A lifter grips timber with three of these in line. Each must hold at least 5 kN at 65 kPa of vacuum, on planks as narrow as 120 mm. Measure from the plate's centre.

- The next plate's centre is 1160 mm away, and both may rock 3°, so leave a gap.
- Two separate chambers, one at each end, each with a G3/8 port from above at ±290 mm.
- The seal is a foam strip, 12.5 × 32 mm, that yard staff change by hand, without glue.
- A stiffening rail of 2.66 mm sheet sits on top, held by ten M6 × 16 screws: four at ±65 mm along and ±16 mm across, and six on the centre line at ±190, ±330 and ±525 mm. They must not leak.
- Keep it light: crane capacity is short.
- 360 a year.

The plate is 1148 × 110 mm, which leaves 12 mm to its neighbour. The seal's groove runs round it 3 mm inside the edge and once across the middle. It encloses 0.087 m², so 65 kPa holds 5.7 kN.

The groove is 12 mm wide and 16 mm deep. It pinches the 12.5 mm strip and backs half its height, so no glue is needed. That depth calls for 25.4 mm bar, with 9.4 mm left above the groove. In aluminium the plate weighs about 7 kg; steel would be nearly three times as heavy.

Flat bar is sawn, then routed for the round ends and the groove. The rail's screw holes are blind, 18 mm deep, so the chambers stay tight. Their top 4 mm is opened to 6.6 mm, which gives each screw 6.7 mm of free length to stretch and keep its preload.

The model, in FreeCAD:

```python
"""Suction plate. The origin is the centre of its underside; Y runs along it and Z is up."""

import FreeCAD as App
import Part
from FreeCAD import Vector

Z = Vector(0, 0, 1)
SIDES = (-1, 1)
T_PLATE = 25.4
G18 = 9.73
G14 = 13.16
G38 = 16.66
G12 = 20.96
CLEAR = {3: 3.4, 4: 4.5, 6: 6.6, 8: 9, 10: 11}  # ISO 273 clearance holes
THREAD_RELIEF = 4  # a tapped hole under thin sheet is opened so deep, which leaves its screw over one diameter to stretch
PLATE_L = 1148
PLATE_W = 110
SEAL_W = 12
SEAL_LAND = 3
GROOVE_DEPTH = 16
PORT_Y = 290
RAIL_SCREW_YS = (-525, -330, -190, 190, 330, 525)
RAIL_SCREW_PAIRS = (32, 130)  # the pairs nearest the middle, where the plate hangs, carry most, and lie by the rail's walls
RAIL_TAP, RAIL_DRILL = 16, 18  # blind, so that the chambers stay tight
TAP_DRILL = {G18: 8.8, G14: 11.8, G38: 15, G12: 19.05, 4: 3.3, 6: 5, 8: 6.8, 10: 8.5, 12: 10.2}


def corners(pitches, at=(0, 0)):
    """The four places of a rectangular hole pattern."""
    return [(at[0] + a * pitches[0] / 2, at[1] + b * pitches[1] / 2) for b in SIDES for a in SIDES]


RAIL_SCREWS = corners(RAIL_SCREW_PAIRS) + [(0, y) for y in RAIL_SCREW_YS]


def slot(length, width, height):
    """A round-ended block along Y that stands on the XY plane."""
    r = width / 2
    y = length / 2 - r
    outline = Part.Wire([
        Part.LineSegment(Vector(r, -y, 0), Vector(r, y, 0)).toShape(),
        Part.Arc(Vector(r, y, 0), Vector(0, y + r, 0), Vector(-r, y, 0)).toShape(),
        Part.LineSegment(Vector(-r, y, 0), Vector(-r, -y, 0)).toShape(),
        Part.Arc(Vector(-r, -y, 0), Vector(0, -y - r, 0), Vector(r, -y, 0)).toShape(),
    ])
    return Part.Face(outline).extrude(Vector(0, 0, height))


def seal_track(width, depth):
    """Round the plate and across its middle, which makes two chambers."""
    inset = 2 * SEAL_LAND + SEAL_W
    track = slot(PLATE_L - inset + width, PLATE_W - inset + width, depth)
    track = track.cut(slot(PLATE_L - inset - width, PLATE_W - inset - width, depth))
    bar_l = PLATE_W - inset
    bar = Part.makeBox(bar_l, width, depth, Vector(-bar_l / 2, -width / 2, 0))
    return track.fuse(bar).removeSplitter()


part = slot(PLATE_L, PLATE_W, T_PLATE)
part = part.cut(seal_track(SEAL_W, GROOVE_DEPTH))
for side in SIDES:
    part = part.cut(Part.makeCylinder(G38 / 2, T_PLATE + 2, Vector(0, side * PORT_Y, -1)))
for x, y in RAIL_SCREWS:
    top = Vector(x, y, T_PLATE)
    part = part.cut(Part.makeCylinder(TAP_DRILL[6] / 2, RAIL_DRILL, top, -Z))
    part = part.cut(Part.makeCylinder(6 / 2, RAIL_TAP, top, -Z))
    part = part.cut(Part.makeCylinder(CLEAR[6] / 2, THREAD_RELIEF, top, -Z))

result = part.removeSplitter()
Part.show(result)
```
